A 0.6 kg servo motor drives a toothed belt in a robot's forearm. It needs a mount that lets the belt be slipped on and tensioned: 1.5 mm of travel either way along the line between the pulleys.

Datum: the motor axis in mid position, on the seat's face. The seat is a recess 78 mm across and 50 along the belt, 3 deep, with four M4 threads at 60 across by 24 along. A 48 mm wide window behind it takes the motor, so only the sides bear.

The motor comes from behind. It has a 40 mm square flange, a 30 mm pilot 2.5 high, and two holes for M4 screws, put in from the motor's side, on a 46 mm circle, on one diagonal. The pulley's hub begins 7.5 mm in front of the seat. Belt forces reach 200 N along the travel. 200 robots a year.

Sliding, centring and holding can all be done by one flat plate between motor and seat. It is S235, 4 mm thick, laser cut, then bored and tapped on the mill and zinc plated.

- **Outline:** 74 × 44 mm. Across, it bears on both sides of the 48 mm window; along the belt, it has 3 mm of room either way in the recess.
- **Travel:** four slots, 4.5 wide, on the 60 × 24 pattern. Their 4 mm run gives 2 mm either way.
- **Motor:** a close 30 mm bore takes the pilot, and two M4 threads on the diagonal take the screws from behind. Steel gives them 4 / 0.7 = 5.7 turns, so no nuts are needed under the pulley.
- **Hold:** against 200 N, with friction of 0.15, each slot screw must clamp with 200 / (4 × 0.15) = 333 N, which is little for an M4.

The plate leaves 3.5 mm to the pulley's hub.

The part in CadQuery (millimetres):

```python
"""Motor plate."""

import cadquery as cq

CLEARANCE = {3: 3.4, 4: 4.5, 5: 5.5, 6: 6.6, 8: 9, 10: 11, 12: 13.5}
MOTOR_PLATE = (74, 44, 4)
MOTOR_SLOTS = (60, 24)
SLOT_TRAVEL = 4

# AC servo motor
SERVO_PILOT = 30
SERVO_PCD = 46
SERVO_SCREW = 4
SERVO_SCREWS = 2

result = (
    cq.Workplane("XY")
    .box(*MOTOR_PLATE, centered=(True, True, False))
    .edges("|Z")
    .fillet(5)
    .faces(">Z")
    .workplane(origin=(0, 0, 0))
    .hole(SERVO_PILOT)
    .faces(">Z")
    .workplane(origin=(0, 0, 0))
    .polarArray(SERVO_PCD / 2, -45, 360, SERVO_SCREWS)
    .hole(SERVO_SCREW)
    .faces(">Z")
    .workplane(origin=(0, 0, 0))
    .rarray(*MOTOR_SLOTS, 2, 2)
    .slot2D(SLOT_TRAVEL + CLEARANCE[4], CLEARANCE[4], 90)
    .cutThruAll()
)
```
